This cap closes the top of a robot's wrist and carries its control panel: two keys, a status light and their circuit board.

Datum is the middle of the cap's rim, z outward. The round casting below is 104 mm across, with four M3 threads on a 91.6 mm circle at 45°. Between them lies a 1.5 mm foam gasket, to be squeezed to 1 mm, with 5.6 mm screw holes.

The board is 78 mm across and 1.6 mm thick, its upper face at z = 7.6. It has three 3.2 mm holes on a 56 mm circle, the first on the x axis, for 2.9 mm tapping screws from below. Two rubber keys, 16 mm across, stand on it at y = ±17. Their shoulders are 10.2 mm high and want 0.3 mm of squeeze. Four clear windows, each 64° of the rim and 9 mm high, face along x and y.

People press the keys all day. IP54; 1,500 a year.

The keys fix the roof. Their shoulders need its underside at 7.6 + 10.2 - 0.3 = 17.5 mm, and with a 2.5 mm wall the cap is 20 mm high.

So many features in one thin shell call for moulding, in PC-ABS. The four windows become notches open at the rim. They leave pillars of 26° between them, which is where the screws stand, each in a pocket open to the outside with 3 mm of plastic under its head. Feet of 5.6 mm diameter reach 1 mm below the rim and set the gasket's squeeze.

Three bosses of 6 mm hang from the roof and end at z = 7.6, so the board is pulled up against them. Their holes taper from 2.4 to 2.2 mm for the tapping screws. The key holes are about 16.5 mm wide, which leaves the keys free to move. The outer wall leans in by 0.5 mm for release.

CAD program (FreeCAD, mm):

```python
"""Button cap."""

import math
import FreeCAD as App
import Part
from FreeCAD import Vector


def polar(r, degrees):
    return Vector(r * math.cos(math.radians(degrees)), r * math.sin(math.radians(degrees)), 0)


def ring(count, circle, start=0):
    """A circle of screws."""
    return [polar(circle / 2, start + 360 * k / count) for k in range(count)]


X, Y, Z = Vector(1, 0, 0), Vector(0, 1, 0), Vector(0, 0, 1)
CLEAR = {3: 3.4}
SKIN = 2.5  # moulded covers
GASKET_GAP = 1
STOP_WALL = 1.1  # the foot round each cover screw, which stands on the casting and sets the squeeze
RIM_SCREW = 6.2
LUG = 3  # plastic under a cover screw
BOARD = 1.6
CAP_HEIGHT = 20
ROLL_R = 52
WINDOWS, WINDOW_ARC, WINDOW_HEIGHT = range(0, 360, 90), 64, 9
BUTTONS, BUTTON_D = [(0, 17), (0, -17)], 16
PANEL_LEVEL = 6
PANEL_SCREWS = ring(3, 56)


def outline(points, across, origin=Vector(0, 0, 0)):
    """A closed upright face; a point's third number rounds that corner."""
    corners = [origin + across * p[0] + Z * p[1] for p in points]
    path = []
    for k, p in enumerate(points):
        corner = corners[k]
        if len(p) == 3:
            radius = p[2]
            back = (corners[k - 1] - corner).normalize()
            ahead = (corners[(k + 1) % len(corners)] - corner).normalize()
            half = back.getAngle(ahead) / 2
            reach = radius / math.tan(half)
            middle = corner + (back + ahead).normalize() * (radius / math.sin(half) - radius)
            path.append((corner + back * reach, middle, corner + ahead * reach))
        else:
            path.append((corner,))
    edges = []
    for a, b in zip(path, path[1:] + path[:1]):
        if len(a) == 3:
            edges.append(Part.Arc(*a).toShape())
        edges.append(Part.LineSegment(a[-1], b[0]).toShape())
    return Part.Face(Part.Wire(edges))


def turned(points):
    """The solid that a half section of (radius, z) sweeps about the z axis."""
    return outline(points, X).revolve(Vector(0, 0, 0), Z, 360)


def racetrack(x0, x1, r, z):
    """Two circles on the x axis and their tangents."""
    a, b = Vector(x0, r, z), Vector(x0, -r, z)
    c, d = Vector(x1, -r, z), Vector(x1, r, z)
    return Part.Wire([
        Part.Arc(a, Vector(x0 - r, 0, z), b).toShape(),
        Part.LineSegment(b, c).toShape(),
        Part.Arc(c, Vector(x1 + r, 0, z), d).toShape(),
        Part.LineSegment(d, a).toShape(),
    ])


BUTTON_CAP_SCREWS = ring(4, 2 * (ROLL_R - RIM_SCREW), 45)


def scallops(spots, ways, r, z0, z1):
    """Drafted screw pockets that open toward the cover's edge."""
    grow = (z1 - z0) * math.tan(math.radians(1.5))
    pocket = Part.makeLoft([racetrack(0, 14, r, z0), racetrack(0, 14, r + grow, z1)], True, True)
    return [pocket.rotated(Vector(0, 0, 0), Z, way).translated(spot) for spot, way in zip(spots, ways)]


def screw_feet(cover, spots, hole_d=CLEAR[3]):
    """Adds the feet and screw holes of the cover."""
    foot_r = hole_d / 2 + STOP_WALL
    feet = [Part.makeCone(foot_r - 0.05, foot_r, GASKET_GAP, spot - Z * GASKET_GAP) for spot in spots]
    holes = [Part.makeCylinder(hole_d / 2, LUG + GASKET_GAP + 2, spot - Z * (GASKET_GAP + 1)) for spot in spots]
    return cover.fuse(feet).removeSplitter().cut(holes)


def shell_cover(outer, room, spots, ways):
    """A cover of even wall with its screw pockets."""
    cover = outer.cut(scallops(spots, ways, 3.2, LUG, 30))
    cover = cover.cut(room.cut(scallops(spots, ways, 5.2, -1, 30)))
    return screw_feet(cover, spots)


def cap_body(r, wall=0):
    top, foot = CAP_HEIGHT - wall, -wall / 5
    body = turned([
        (0, foot),
        (r - wall - foot / 25, foot),
        (r - wall - 0.5, top - 7.5 + wall * 0.6, 9 - wall),
        (r - 6 - wall * 0.5, top, 4 - wall),
        (0, top),
    ])
    return body.rotated(Vector(0, 0, 0), Z, 22)


def window_gap():
    """A notch in the button cap's rim, about the x axis."""
    half = ROLL_R * math.sin(math.radians(WINDOW_ARC / 2))
    points = [(-half - 0.3, -1), (half + 0.3, -1), (half - 1, WINDOW_HEIGHT, 2), (1 - half, WINDOW_HEIGHT, 2)]
    return outline(points, Y, X * 40).extrude(X * 20)


def button_cap_openings():
    holes = [Part.makeCone(BUTTON_D / 2 + 0.1, BUTTON_D / 2 + 0.4, 12, Vector(x, y, 12)) for x, y in BUTTONS]
    return [window_gap().rotated(Vector(0, 0, 0), Z, a) for a in WINDOWS] + holes


def panel_bosses():
    foot, top = PANEL_LEVEL + BOARD, CAP_HEIGHT - SKIN
    boss = turned([(1.2, foot), (3, foot), (3.2, top + 1), (0, top + 1), (0, top - 1), (1.1, top - 1)])
    return [boss.translated(spot) for spot in PANEL_SCREWS]


part = shell_cover(cap_body(ROLL_R), cap_body(ROLL_R, SKIN), BUTTON_CAP_SCREWS, range(45, 360, 90))
part = part.cut(button_cap_openings())
part = part.fuse(panel_bosses()).removeSplitter()

result = part
Part.show(result)
```
